To fasten a regulator to a gas cylinder, a part that turns freely on the regulator's inlet stem must screw onto the valve's external G5/8 thread (22.91 mm, 14 threads an inch) and pull the stem's nose into the valve. Taking the back of the stem's collar as zero and the valve as forward, the collar is 20 mm across for 5 mm, narrows to an 18 mm nose by 6 mm and ends at 19.5 mm; behind it a 16 mm shank is free for 27 mm, and a gauge leaves 33 mm of room from the axis. Gas at 15 MPa pushes the joint apart with 3.8 kN, or 5.7 kN at the proof pressure, users change cylinders with an ordinary spanner, and 5,000 are made yearly.

An end wall behind the collar does the pulling. Its 16.5 mm hole slips over the shank and leaves 1.75 mm of collar to bear on all round. At 4 mm thick, the wall sees 5.7 kN / (π x 20 x 4 mm²) = 23 MPa of shear at proof pressure.

Next comes a 21 mm bore, 6 mm long, which houses the collar, and then 22 mm of G5/8 thread to the open end. The nut is 32 mm long, so it reaches 8.5 mm past the stem's tip. The valve is held by more than four turns when the nose seats, with thread to spare behind it, so the nose seats before the nut bottoms.

Brass C360 hexagon of 29 mm needs only sawing and turning, and leaves 3 mm of wall outside the thread at the flats. The hexagon runs the full length, so a spanner fits anywhere, and its end corners are chamfered.

The model, in CadQuery:

```python
"""Inlet nut. z runs forward from its rear face, which lies 4 mm behind the back of the stem's collar."""

import math

import cadquery as cq

EDGE = 0.5
STEM_D = 16
NUT_AF = 29
NUT_L = 32
NUT_WALL = 4
NUT_BORE = STEM_D + 0.5
NUT_D = 22.911
NUT_CORE = 21
NUT_THREAD = 22


end, over = NUT_L - NUT_THREAD, NUT_AF + 6
# Half section about z
profile = (
    cq.Workplane("XZ")
    .polyline([
        (NUT_BORE / 2, 0),
        ((NUT_AF - 1) / 2, 0),
        (over / 2, 2),
        (over / 2, NUT_L - 2),
        ((NUT_AF - 1) / 2, NUT_L),
        (NUT_D / 2 + EDGE, NUT_L),
        (NUT_D / 2, NUT_L - EDGE),
        (NUT_D / 2, end),
        (NUT_CORE / 2, end),
        (NUT_CORE / 2, NUT_WALL),
        (NUT_BORE / 2, NUT_WALL),
    ])
    .close()
)
nut = (
    cq.Workplane("XY")
    .polygon(6, NUT_AF / math.cos(math.pi / 6))
    .extrude(NUT_L)
    .intersect(profile.revolve(360, (0, 0, 0), (0, 1, 0)))
)

result = nut
```
